A seat structure stands on the three corners of a moving platform. This part ties the structure to the rear left corner; 60 a year.

Datum: platform centre, x forward, y left, in mm.
- Below, a flat 12 mm deck with M12 threads at (−375, 569), (−305, 609), (−358, 359) and (−132, 489)
- On top, an 80 mm wide beam along the rear, fixed from below by M10 screws at (−515, 360) and (−515, 280)
- Another along the left side, 30° off the x axis, screws at (−132, 671) and (−63, 631)
- Two 50 mm columns at (−321, 541) and (−385, 440), whose M12 bolts reach 20 mm below the top face
- An M16 eye bolt at (−515, 490), reaching 30 mm in
- Load about 1.5 kN downward
- Both beams' outer faces lie 555 mm from the centre
- Dry laboratory; light weight matters

Screws enter from both faces, but no two meet, so the deepest one sets the least thickness: the eye bolt, which reaches 30 mm in and must stay clear of the deck. The plate is 40 mm 6061-T6, milled round its outline and left bare, with the stock faces as they come. It weighs about 20 kg, a third of the same plate in steel. At 35 mm it would still take every screw and weigh 2.5 kg less, but the other two corners would have to come down with it, and the M10 and deck screws be 5 mm shorter.

The M12 heads sink 14 mm from above, so a 40 mm screw reaches right through the 12 mm deck. The M10 heads sink 14 mm from below, so the plate lies flat on the deck. Each keeps 26 mm of metal under its head.

The column threads are M12, 24 mm deep and blind, for bolts that reach 20 mm. The eye bolt has a through thread, M16.

The outline follows the outer faces of both beams, cuts across the corner between them, and runs inward to take in the deck screws. Its corners have 2 mm radii.

CAD program (CadQuery, mm):

```python
"""Left corner plate."""

import math
import cadquery as cq

SEAT_HEADING = 330
FRAME_SIDE = 555
PAYLOAD_HOLES = ((680, 40), (490, 130))  # M12, in pairs on each corner
PLATE_T = 40
PLATE_CORNER = 2
BEAM = 80
BEAM_SCREWS = (30, 110)
LOWER_PLATE_ENDS = (-310, 320)
REAR_STANDOFFS = ((-321, -541), (-385, -440))
REAR_EYE = (-515, -490)
SIDE_BEAM_LENGTH = 960
REAR_BEAM_LENGTH = 780
PITCH = {3: 0.5, 4: 0.7, 5: 0.8, 6: 1, 8: 1.25, 10: 1.5, 12: 1.75, 16: 2, 24: 3}
CLEAR = {3: 3.4, 4: 4.5, 5: 5.5, 6: 6.6, 8: 9, 10: 11, 12: 13.5, 24: 24.5}


def polar(r, t, angle):
    a = math.radians(angle)
    return (r * math.cos(a) - t * math.sin(a), r * math.sin(a) + t * math.cos(a))


def both_sides(points):
    return [(x, side * y) for x, y in points for side in (-1, 1)]


def on_near_side(x, out):
    """Where a point lies that is x along the platform's right side and out from its centre. The whole plate is mirrored to the left at the end."""
    return polar(x, -out, -SEAT_HEADING)


def payload_screws(corner):
    return [polar(r, t, corner - SEAT_HEADING) for r, t in both_sides(PAYLOAD_HOLES)]


LOWER_BEAM_OUT = FRAME_SIDE - BEAM / 2
REAR_LOWER_SCREWS = [on_near_side(s - SIDE_BEAM_LENGTH / 2, LOWER_BEAM_OUT) for s in BEAM_SCREWS] + [
    (-LOWER_BEAM_OUT, s - REAR_BEAM_LENGTH / 2) for s in BEAM_SCREWS
]
PLATE_SINK = 14
REAR_PLATE = [
    (-FRAME_SIDE, -240),
    (-FRAME_SIDE, -520),
    (-345, -716),
    on_near_side(-SIDE_BEAM_LENGTH / 2, FRAME_SIDE),
    on_near_side(LOWER_PLATE_ENDS[0], FRAME_SIDE),
    on_near_side(LOWER_PLATE_ENDS[0], 290),
    (-355, -240),
]


def make_right_corner_plate():
    # A blind thread has three pitches of core hole under it
    core = round(12 - PITCH[12] + 0.001, 1)
    return (
        cq.Workplane("XY")
        .polyline(REAR_PLATE)
        .close()
        .extrude(PLATE_T)
        .edges("|Z")
        .fillet(PLATE_CORNER)
        # beam screws, their heads sunk in the underside
        .pushPoints(REAR_LOWER_SCREWS)
        .circle(18 / 2)
        .cutBlind(PLATE_SINK)
        .faces(">Z")
        .workplane(origin=(0, 0, 0))
        .pushPoints(REAR_LOWER_SCREWS)
        .hole(CLEAR[10])
        # payload screws
        .pushPoints(payload_screws(SEAT_HEADING - 120))
        .cboreHole(CLEAR[12], 20, PLATE_SINK)
        # standoff threads
        .pushPoints(REAR_STANDOFFS)
        .cboreHole(core, 12, 24, depth=24 + 3 * PITCH[12])
        # lifting eye
        .pushPoints([REAR_EYE])
        .hole(16)
    )


result = make_right_corner_plate().mirror("XZ")
```
